A locking clamp's handle has two sheet-metal cheeks. This piece joins them and carries the fixed jaw's fork.

Datum: the lower rivet's centre, z toward the jaw tips, x toward the work; mm.

- Two 6 mm rivets through the cheeks, at (0, 0) and (0.6, 28.8), pull the cheeks tight on this piece. The cheeks end at z = 39. A round back joins them; inside, they are flat only ahead of a line from about (−6.2, −8) to (−7.9, 39).
- Between the same cheeks a moving plate, 6.0 thick, turns about (20.4, 12.6). It must keep about 0.3 of side play after riveting, and needs a 9 radius clear round its pivot.
- The fork is 4 mm plate with a 6.5 wide slot in its base. The base of its gripping face is at (10.8, 48.2), leaning 6° toward +x, and the slot's floor lies 0.3 above that base. It is joined permanently and must be located for that.
- The work pushes the fork's tips with 1 kN toward −x, at z = 117.
- Workshop damp and spatter; 30,000 a year.

This plate is also the spacer for the cheeks, so its thickness comes first. At 6.3 mm it leaves the 6.0 mm moving plate its 0.3 mm of play, however tightly its own two rivets draw. The moving plate's pivot rivet sits nearly 12 mm beyond this piece's edge and can still bend the cheeks in, so it must be set with a slotted 0.3 mm shim beside the moving plate, drawn out afterwards.

The tip load turns about the lower rivet, and the upper one carries 1,000 × 117 / 28.8 = 4.1 kN. I use C45 strip, blanked and drilled, with nothing milled. It is hardened to 44 HRC and nickel plated after the fork is welded on.

The top edge is a 30° ramp. The fork's slot slides down it until the fork lies against a horn, which rises 16 mm behind the base. The ramp thus locates the fork for welding, and the horn backs it against the tip load. The edge facing the moving plate stays more than 11 mm from that plate's pivot. Rounded corners suit the blanking tool.

The part in OpenSCAD (millimetres):

```openscad
// Jaw shank, drawn in the whole clamp's coordinates: the brief's datum, the lower rivet's centre, is at x = 1.8, z = 156.6.

$fn = 96;

FORK_PLATE = 4;
PLATE = 6;
SLOT = PLATE + 0.3;  // the room between the cheeks; the shank, of 1/4 inch strip, fills it and keeps the riveted cheeks off the moving plate
SHANK_RIVETS = [[2.4, 185.4], [1.8, 156.6]];
SADDLE_Z = 0.3;
RAMP = 30;  // the slot's floor slides down it, until the fork lies on the horn
FIXED_FORK_AT = [12.6, 204.8];
FIXED_FORK_LEAN = 6;
RIVET_HOLE = 6;

// Where a corner [x, z, radius] lies if its piece stands at origin and leans toward +x by angle.
function turned(point, angle, origin = [0, 0]) =
    let (c = cos(angle), s = sin(angle))
    [origin[0] + point[0] * c + point[1] * s, origin[1] - point[0] * s + point[1] * c, point[2]];

// Corners of a fork's seat: a ramp that runs through its slot, and the horn behind.
function seat(at, lean, side, horn) =
    let (
        slope = tan(RAMP),
        corners = [
            [4.5, SADDLE_Z + 4.5 * slope, 2.5],
            [-FORK_PLATE, SADDLE_Z - FORK_PLATE * slope, 1.2],
            [-FORK_PLATE, horn, 1]
        ]
    )
    [for (p = corners) turned([side * p[0], p[1], p[2]], lean, at)];

SHANK_FOOT = [[-6, 196.6, 1], [-4.4, 149, 6], [9, 149, 6], [11, 176, 20]];  // between the cheeks
SHANK = concat(
    SHANK_FOOT,
    [[15, 188, 10]],
    seat(FIXED_FORK_AT, FIXED_FORK_LEAN, 1, 16),
    [[3, 220.5, 4], [-11, 196.6, 1]]
);

// Points of the arc that rounds corner p, on the way from a to b.
function corner_arc(a, p, b, radius) =
    let (
        u = (p - a) / norm(p - a),
        v = (b - p) / norm(b - p),
        turn = atan2(cross(u, v), u * v),
        side = sign(turn),
        start = p - u * radius * tan(abs(turn) / 2),
        centre = start + side * radius * [-u[1], u[0]],
        from = atan2(u[1], u[0]) - 90 * side,
        steps = max(1, ceil($fn * abs(turn) / 360))
    )
    [for (i = [0 : steps])
        let (angle = from + turn * i / steps)
        centre + radius * [cos(angle), sin(angle)]];

// Polygon of corners [x, z, radius].
module rounded_polygon(corners) {
    n = len(corners);
    xz = [for (c = corners) [c[0], c[1]]];
    polygon([
        for (i = [0 : n - 1])
            each corner_arc(xz[(i + n - 1) % n], xz[i], xz[(i + 1) % n], corners[i][2])
    ]);
}

module shank() {
    rotate([90, 0, 0])
        linear_extrude(height = SLOT, center = true)
            rounded_polygon(SHANK);
}

module rivet_holes() {
    for (p = SHANK_RIVETS)
        translate([p[0], 0, p[1]])
            rotate([90, 0, 0])
                cylinder(h = 2 * SLOT, d = RIVET_HOLE, center = true);
}

difference() {
    shank();
    rivet_holes();
}
```
